Design the seal under the lid of an oil-filled electrical tank on an underwater vehicle.

From the middle of the lid: the tank's rim is 360 × 320 mm outside and 310 × 270 inside, a flat face 25 mm wide. Fourteen M8 screws pass through it. Ten are at 0, ±75 and ±150 mm across with ±147 up and down, and four at ±167 across with ±50 up and down. Rim and lid are plain flat plate, with no groove. The tank holds mineral oil at 0.7 bar above the sea outside, and a relief valve opens at 1.4 bar. The lid comes off for service. There are three tanks on a vehicle, so 60 a year.

With no groove to hold a cord, I use a flat ring. Nitrile rubber stands both the mineral oil and sea water.

The sheet is 2 mm thick. Solid rubber keeps its volume, and a band 24 mm wide can hardly spread between two plates, so it is stiff: about 250 MPa, where loose nitrile has 5. At 15 N m each M8 screw pulls with about 9 kN. Together they press the ring's 29,000 mm² with 4.5 MPa, some thirty times the 1.4 bar that it has to hold. But they squeeze it by only about 2%, or 0.04 mm; 20% would take 100 kN a screw. So the rubber won't take up waves in the plates: even rim and lid milled flat to 0.02 mm each could use up all of that, and rubber sheet varies by more in itself. As drawn, the ring can leak. It has to be cut from 5 mm sheet, with its outline 2 mm inside the tank's edge as room to bulge. That makes it six times softer, about 42 MPa, and the same screws squeeze it by 0.5 mm. Rim and lid milled flat to 0.05 mm each from one screw to the next, and 0.2 mm of unevenness in the sheet, then leave 0.2 mm of squeeze. That still presses with 1.7 MPa, twelve times the 1.4 bar. Nothing but the screws' torque sets the gap, so they have to be tightened evenly.

The ring follows the rim. Its outline stays 1 mm inside the tank's edge, so no rubber is pinched out, and its opening matches the inside at 310 × 270. The fourteen holes are 9 mm, which leaves 7.5 mm of unbroken rubber between each screw and the oil. It is cut in one piece, because a joint in the ring would be the first place to leak. A laser cuts it from sheet straight from the drawing, with no die.

The part in CadQuery (millimetres):

```python
"""Tank gasket."""

import cadquery as cq

CLEAR = {3: 3.4, 4: 4.5, 5: 5.5, 6: 6.6, 8: 9, 10: 11, 12: 13.5, 16: 17.5, 20: 22}
TANK = (360, 320)
TANK_WALL = 25
TANK_SCREWS = [(y, z) for y in (-150, -75, 0, 75, 150) for z in (-147, 147)] + [(y, z) for y in (-167, 167) for z in (-50, 50)]
GASKET_T = 2


def tank_plan(thick, inset=0, radius=12):
    return (
        cq.Workplane("XY")
        .rect(TANK[0] - 2 * inset, TANK[1] - 2 * inset)
        .extrude(thick)
        .edges("|Z")
        .fillet(radius)
    )


def tank_cover(thick):
    return (
        tank_plan(thick, 1)
        .faces(">Z")
        .workplane(origin=(0, 0, 0))
        .pushPoints(TANK_SCREWS)
        .hole(CLEAR[8])
    )


gasket = tank_cover(GASKET_T).cut(tank_plan(GASKET_T, TANK_WALL, 3))

result = gasket
```
